On a small robot arm this part stands on the turntable and carries the shoulder drive, whose level axis crosses the turntable's axis 48 mm above the mounting face. That face, 80 mm across and firmly backed over 34 mm, offers four M4 threads, 4 mm down, and two 4 mm dowels, 6 mm proud, on a 24 mm circle; the drive's output face lies 28 mm right of that axis, looks outward and has the same pattern, with dowels 4 mm proud round a 12 mm spigot. The upper arm's barrel, 66 mm across, turns round the shoulder axis from 27 mm right of the turntable's axis leftward, the folded forearm passes 38 mm above the shoulder axis, a 3.1 mm cable bundle must run under cover between the two faces' centres, and the joint puts up to 36 N·m about its axis on the part, outdoors; 20 are needed a year.

An L-shape milled from one block of 6061 has no joint to loosen, and anodising protects it outdoors.

The barrel leaves 48 − 33 = 15 mm above the turntable, so the foot is 14 mm thick. It is 48 mm wide. Tilting about the edge of the backing, 36 N·m pulls the farther pair of screws with about 640 N each.

The upright ear is 11 mm thick and 48 mm wide, which keeps bending to 36,000 / (11 × 48² / 6) = 8.5 MPa. A 32 mm recess in its outside sinks the screw heads and leaves a 4 mm web. If the two dowels took the whole torque, each would press on its hole with 1,500 N, or 94 MPa, which 6061-T6 bears.

For the cable two 6 mm drillings meet inside, one along the foot through its centre bore and one up the ear into the recess. The turntable closes the ear drilling's lower end, which reaches 37.5 mm from its axis. The recess, the top of the centre bore and the left end of the foot drilling would let in the rain, so a nylon cap, 34 mm across with a 2 mm spigot, closes the recess, and nylon plugs, 12 mm and 6 mm across and 2 mm thick, close the other two. The plugs lie flush, since the barrel turns 1 mm above the foot, and the larger ends 2 mm above the foot drilling. The plugs go in once the foot's screws are tight and the cable is drawn up into the recess, before the barrel covers the larger one; the cap follows once the ear's screws are tight. Silicone beds all three and seals the edges of both mounting faces. The ear's top stays 14 mm below the folded forearm.

The model, in build123d:

```python
"""Shoulder bracket. The origin is where the shoulder axis crosses the turntable's axis, 48 mm above the mounting face; z points up and -x to the right."""

import math
from collections import namedtuple
from functools import cache
from build123d import *

TURNTABLE_Z = 268
SHOULDER_Z = 320
TURNTABLE = 4
PITCH_FACE = -28
EAR, EAR_WEB, EAR_R, EAR_RECESS, EAR_BEVEL = 11, 4, 22, 32, 2
WAY_D = 6
EAR_WAY = 6.5
Size = namedtuple("Size", "name d nose output bearing_bore bearing_d seal_bore seal_d screw circle hub gear_d gear_bore gear_from case_screw case_circle case_count case_start motor_d stack brake_d")
LARGE_OUTPUT = ("Large", 40, 51, 35, 42, 4, 24, 30)
LARGE = Size("Large", 62, 62, *LARGE_OUTPUT, 60, 43, 18, 3, 54, 8, 22.5, 48, 9, 46)  # turntable, shoulder, elbow
PILOT_D = 12
FIT = 0.02
ADD = Mode.ADD
CUT = Mode.SUBTRACT
X, Y, Z = Vector(1, 0, 0), Vector(0, 1, 0), Vector(0, 0, 1)
CENTRE = [(0, 0)]
PITCH = {2: 0.4, 2.5: 0.45, 3: 0.5, 4: 0.7, 5: 0.8, 6: 1, 8: 1.25}
CLEAR = {2: 2.4, 2.5: 2.9, 3: 3.4, 4: 4.5, 5: 5.5, 6: 6.6}
SUNK = {3.4: 6.72, 4.5: 8.96, 5.5: 11.2}  # ISO 10642 heads
Bore = namedtuple("Bore", "at along d depth kind", defaults=["through"])  # kind: through, blind, flat, sunk, ream, blind ream, bore, tap, blind tap, blind bottom tap
RUN_ON = {"blind tap": 2, "blind bottom tap": 1.5}  # pitches that the drill runs on under a thread


def sin(angle):
    return math.sin(math.radians(angle))


def cos(angle):
    return math.cos(math.radians(angle))


def circle_of(d, count, start=0):
    return [(d / 2 * cos(start + 360 * k / count), d / 2 * sin(start + 360 * k / count)) for k in range(count)]


def outline(corners):
    """A sketch from corners (u, v) or (u, v, radius)."""
    with BuildSketch() as sketch:
        with BuildLine():
            Polyline(*[corner[:2] for corner in corners], close=True)
        make_face()
        for u, v, radius in (corner for corner in corners if len(corner) > 2 and corner[2]):
            fillet(sketch.vertices().sort_by_distance((u, v, 0))[0], radius)
    return sketch.sketch


def rect(u0, u1, v0, v1, radius=0):
    return outline([(u0, v0, radius), (u1, v0, radius), (u1, v1, radius), (u0, v1, radius)])


def plane(axis, at):
    """Sketch planes: across x the sketch reads (y, z), across y (x, z), across z (x, y)."""
    return {"x": Plane.YZ.offset(at), "y": Plane.XZ.offset(-at), "z": Plane.XY.offset(at)}[axis]


def pad(axis, start, end, sketch, mode=ADD):
    low, high = sorted((start, end))
    extrude(plane(axis, low) * sketch, high - low, dir={"x": X, "y": Y, "z": Z}[axis], mode=mode)


def rounds(axis, start, end, d, spots=CENTRE, mode=ADD):
    with BuildSketch() as sketch:
        with Locations(*spots):
            Circle(d / 2)
    pad(axis, start, end, sketch.sketch, mode)


def block(x0, x1, y0, y1, z0, z1, mode=ADD):
    pad("z", z0, z1, rect(x0, x1, y0, y1), mode)


def spun(profile, mode=ADD):
    """Revolves corners (diameter, z) about the z axis."""
    revolve(Plane.XZ * outline([(d / 2, *rest) for d, *rest in profile]), Axis.Z, mode=mode)


def bores(axis, start, end, d, spots=CENTRE, kind="through"):
    """Machined holes that enter at start and run to end."""
    way = {"x": X, "y": Y, "z": Z}[axis] * math.copysign(1, end - start)
    return [Bore(plane(axis, start).from_local_coords(spot), way, d, abs(end - start), kind) for spot in spots]


def placed(seat, holes):
    """Holes that are given in the frame seat."""
    frame = Plane(seat)
    return [hole._replace(at=frame.from_local_coords(hole.at), along=frame.from_local_coords(hole.along) - frame.origin) for hole in holes]


def drilled(holes):
    """Cuts machined holes; the drill runs on under a blind thread, 0.6 mm under a reamer, and ends in its point."""
    cutters = []
    for at, along, d, depth, kind in holes:
        profile = [(0, 0), (d, 0), (d, depth), (0, depth)]
        if kind in (*RUN_ON, "blind ream"):
            core, floor = (d - PITCH[d], depth + RUN_ON[kind] * PITCH[d]) if kind in RUN_ON else (round(d - 0.2, 1), depth + 0.6)
            profile[3:] = [(core, depth), (core, floor), (0, floor + 0.3 * core)]
        elif kind == "blind":
            profile[3] = (0, depth + 0.3 * d)
        elif kind in ("sunk", "bore"):
            mouth = SUNK[d] if kind == "sunk" else d + 1
            profile[1:2] = [(mouth, 0), (d, (mouth - d) / 2)]
        cutters.append(Plane(at, z_dir=along) * turned(tuple(profile)))
    add(cutters, mode=CUT)


@cache
def turned(profile):
    with BuildPart() as part:
        spun(profile)
    return part.part


def output_screws(size):
    return circle_of(size.circle, 4, 45)


def output_dowels(size):
    return circle_of(size.circle, 2, 105)


def flange_holes(size, thick):
    """The screw and dowel holes of a web that bolts to an output flange."""
    return [*bores("z", thick, 0, CLEAR[size.screw], output_screws(size)), *bores("z", thick, 0, size.screw + FIT, output_dowels(size), "ream")]


def pitch_seat(face, angle):
    """The frame of a joint drive's output face that looks along -x, turned by angle about the joint's axis."""
    return Location(Plane((face, 0, 0), x_dir=(0, sin(angle), -cos(angle)), z_dir=-X))


def ear_holes(face, y=0):
    """The recess, pilot, screw and dowel holes of an ear that bolts to a large output flange."""
    return placed(Pos(0, y) * pitch_seat(face, 0), [*bores("z", EAR, EAR_WEB, EAR_RECESS, kind="bore"), *bores("z", EAR_WEB, 0, PILOT_D, kind="ream"), *flange_holes(LARGE, EAR_WEB)])


def bracket_holes(face, drop, foot, back, size):
    """An L-bracket's holes: its foot bolts to one flange, its ear to the next, and the cable runs inside."""
    way = face - EAR_WAY
    return [*ear_holes(face), *bores("z", -drop, foot - drop, PILOT_D, kind="ream"), *bores("z", foot - drop, -drop, CLEAR[size.screw], output_screws(size), "sunk"),
            *bores("z", -drop, foot / 2 - drop, size.screw + FIT, output_dowels(size), "blind ream"),
            *bores("x", back, way + 1, WAY_D, [(0, foot / 2 - drop)], "blind"), *bores("z", -drop, 2 - EAR_RECESS / 2, WAY_D, [(way, 0)], "blind")]


def bracket(face, drop, foot, back, size, radius):
    with BuildPart() as part:
        block(face - EAR, back, -radius, radius, -drop, foot - drop)
        block(face - EAR, face, -radius, radius, -drop, 0)
        rounds("x", face - EAR, face, 2 * radius)
        chamfer(part.faces().sort_by(Axis.X)[0].edges().sort_by(Axis.Z)[1:], EAR_BEVEL)
        drilled(bracket_holes(face, drop, foot, back, size))
    return part.part


SHOULDER_BRACKET = (PITCH_FACE, SHOULDER_Z - TURNTABLE_Z - TURNTABLE, 14, 26, LARGE, EAR_R + 2)

result = bracket(*SHOULDER_BRACKET)  # a cap and two flush plugs, bedded in silicone, keep rain off the cable
```
